One spring has to hold both the worm and the knife of a corkscrew in place, for 5,000 bottles and 300,000 tools a year. Measured from the knife's pivot along the spring's own line, its front presses on the knife's tang at y = 3.7 with about 20 N in a 2.1 mm slot that widens to 3.65 mm between radii of 5 and 7.5 mm round the pivot, and its tail rests on the handle at (55.9, 1.4). Between them it presses with about 30 N on a square block, turning about (19.8, 7.9) in a 3.65 mm gap, whose side, corner and end stand 2.8, 4.0 and 3.0 mm from that centre and whose corners pass the spring six times per bottle. The open knife pushes lengthwise on the front end, which may bear in open wall notches from x = −3.8 to −1.0, no more than 5.1 mm across.

The block's corner sets the thickness, because it bends the spring 1.2 mm further than at rest. A strip 3.35 mm wide and 1.2 mm thick, resting on its ends 58 mm apart, has about 26 N/mm there. So 30 N grows to about 60 N, and 60 × 14 / 0.80 = 1,050 MPa, under the 1,300 MPa or so that tempered strip springs back from. The 30,000 passes are still to be tested.

It is blanked from tempered spring steel, bent, tumbled and blackened. The knee at x = 27 has a 6 mm radius, five thicknesses, so that the hard strip doesn't crack. The strip is bent 4° further before and behind the block than it sits, which gives the preload.

The nose narrows to 1.8 mm for the knife's slot. At its very end, ears 4.8 mm across sit in the wall notches and pass the knife's push into the handle. The tail narrows to 2 mm.

CAD program (FreeCAD, mm):

```python
"""Leaf spring."""

import FreeCAD as App
import Part
from FreeCAD import Vector
from math import atan2, cos, radians, sin, tan

WORM_AT, WORM_TILT = (21, 3.8), -5.5
END_PLAY = 0.15
SHANK_D = 3.5
HEEL = 3
HEEL_W = 5.5
HEEL_R = 0.25
HANDLE_T, KNIFE_T = 1.5, 1.8
HEAD_GAP, LIP_GAP = SHANK_D + END_PLAY, KNIFE_T + 2 * END_PLAY  # the walls guide the worm's shank and the knife
LIP_W = LIP_GAP + 2 * HANDLE_T
BACK_CROWN = (55.5, -11.3)
FORM_Y = 12
LEAF_T, LEAF_R, LEAF_TILT = 1.2, 6, -11.5
LEAF_NOSE, LEAF_KNEE, LEAF_FOOT = -3.4, 27, 55
LEAF_W, NOSE_W, FOOT_W = HEAD_GAP - 2 * END_PLAY, KNIFE_T, 2
LEAF_FLARE = 4.6, 8  # it widens as it leaves the knife's slot
EAR_L = 2.4
EAR_SPAN = LIP_W - 2 * END_PLAY


def rotate(point, degrees):
    """A point turned about the origin."""
    (x, y), a = point, radians(degrees)
    return x * cos(a) - y * sin(a), x * sin(a) + y * cos(a)


HEEL_LEAN = radians(WORM_TILT - LEAF_TILT)
HEEL_REACH = (HEEL_W / 2 - HEEL_R) * cos(HEEL_LEAN) + (HEEL - HEEL_R) * sin(HEEL_LEAN) + HEEL_R
TANG_R = rotate(WORM_AT, -LEAF_TILT)[1] - HEEL_REACH - LEAF_T  # the leaf runs over the tang and under the worm's heel


def both_sides(corners):
    """The corners of one half, and back along the other half."""
    return corners + [(x, -y) for x, y in reversed(corners)]


def rounded_face(corners, radii):
    """A flat face with each corner rounded to its radius; 0 leaves it sharp."""
    bends = []
    for i, (corner, radius) in enumerate(zip(corners, radii)):
        if radius == 0:
            bends.append((corner, corner, corner))
            continue
        back = (corners[i - 1] - corner).normalize()
        ahead = (corners[(i + 1) % len(corners)] - corner).normalize()
        half = back.getAngle(ahead) / 2
        setback = radius / tan(half)
        middle = corner + (back + ahead).normalize() * (radius / sin(half) - radius)
        bends.append((corner + back * setback, middle, corner + ahead * setback))

    edges = []
    for i, (start, middle, end) in enumerate(bends):
        edges.append(Part.LineSegment(bends[i - 1][2], start).toShape())
        if radii[i] > 0:
            edges.append(Part.Arc(start, middle, end).toShape())
    return Part.Face(Part.Wire(edges))


def leaf_line():
    """Corners of the leaf's underside: nose, knee, and the foot that stands on the handle's back."""
    foot = rotate((LEAF_FOOT, BACK_CROWN[1] + HANDLE_T), -LEAF_TILT)
    return [(LEAF_NOSE, TANG_R), (LEAF_KNEE, TANG_R), foot]


def leaf_outline(end):
    widths = [(LEAF_NOSE, EAR_SPAN), (LEAF_NOSE + EAR_L, EAR_SPAN), (LEAF_NOSE + EAR_L, NOSE_W),
              (LEAF_FLARE[0], NOSE_W), (LEAF_FLARE[1], LEAF_W), (LEAF_KNEE, LEAF_W), (end, FOOT_W)]
    corners = both_sides([(x, w / 2) for x, w in widths])
    return rounded_face([Vector(x, -FORM_Y, z) for x, z in corners], [END_PLAY] * len(corners))


nose, knee, foot = leaf_line()
bend = atan2(knee[1] - foot[1], foot[0] - knee[0])
top_nose = (nose[0], nose[1] + LEAF_T)
top_knee = (knee[0] + LEAF_T * tan(bend / 2), knee[1] + LEAF_T)
top_foot = (foot[0], foot[1] + LEAF_T / cos(bend))

# the bent strip, seen from the side
strip = rounded_face(
    [Vector(x, y, -LIP_W / 2) for x, y in (nose, knee, foot, top_foot, top_knee, top_nose)],
    [0, LEAF_R, 0, 0, LEAF_R + LEAF_T, 0],
)

blank = leaf_outline(foot[0]).extrude(Vector(0, 2 * FORM_Y, 0))
leaf = strip.extrude(Vector(0, 0, LIP_W)).common(blank)

result = leaf
Part.show(result)
```
